This dark insert fills a recess in a painted cover high on the back of a wearable frame, and breaks up its face. Heights z are from the back plate's outer face, y is up and x = 0 is the centreline; all in mm.

- The recess floor is at z = 9 and the surrounding face at z = 17.
- Its half width grows from 11.2 at y = 162.8 to 18.2 at y = 188.1. The upper end is open.
- An M3 screw comes through the floor at (0, 174), and its tip reaches z = 16.
- No screw may show from outside.
- It may stand up to 3 above the surrounding face.
- It carries nothing but brushes and light knocks, outdoors.
- 40 a year.

With no load to carry, a small filament print is strong enough. But bare ABS fades, chalks and turns brittle in sunlight, so this piece is made of dark ASA, which prints much the same and withstands the sun without paint. It is printed on its back, so the visible face is on top and needs no support.

The outline keeps 0.2 mm from the recess: half widths of 11 at y = 163 and 18 at y = 188. It is 9.5 thick and stands 1.5 above the cover, with a 1 mm chamfer, so the joint reads as a deliberate step.

The screw is hidden by taking it from behind. A blind hole, 8 deep, holds a heat-set M3 insert. It leaves 1 mm beyond the screw's tip and 1.5 mm of face above. A notch 12 wide and 2.5 deep marks the upper edge.

The model, in FreeCAD:

```python
"""Bridge inset, printed in dark ASA: it is unpainted and stands in the sun."""

import FreeCAD as App
import Part
from FreeCAD import Vector

INSERT = {3: 5, 4: 8}  # lengths of the heat-set inserts; their holes are d + 1
BRIDGE_H = 17
INSET, INSET_Z, INSET_SCREW = [(11, 163), (18, 188)], 9, (0, 174)


def both(half):
    """A whole outline from its right half."""
    return [*half, *[(-x, y) for x, y in reversed(half) if x]]


def bore(d, x, y, mouth, end, lead):
    """A hole with a lead-in at its mouth."""
    r = d / 2
    lead_in = Part.makeCone(r + lead, r, lead, Vector(x, y, mouth))
    hole = Part.makeCylinder(r, end - mouth - lead, Vector(x, y, mouth + lead))
    return lead_in.fuse(hole)


def slab(outline, z0, z1, edge):
    """Extrudes an outline, with a chamfer above."""
    points = [Vector(x, y, z0) for x, y in outline]
    face = Part.Face(Part.makePolygon(points + points[:1]))
    solid = face.extrude(Vector(0, 0, z1 - z0))
    top = [e for e in solid.Edges if abs(e.CenterOfMass.z - z1) < 1e-6]
    return solid.makeChamfer(edge, top)


def insert_hole(d, x, y, z, deeper=1.0):
    return bore(d + 1, x, y, z - 0.2, z + INSERT[d] + deeper, 0.5)


part = slab(both(INSET), INSET_Z, BRIDGE_H + 1.5, edge=1)
notch_y = INSET[1][1] - 4
part = part.cut(Part.makeBox(12, 190 - notch_y, 20 - (BRIDGE_H - 1), Vector(-6, notch_y, BRIDGE_H - 1)))
part = part.cut(insert_hole(3, *INSET_SCREW, INSET_Z, 3))

result = part
Part.show(result)
```
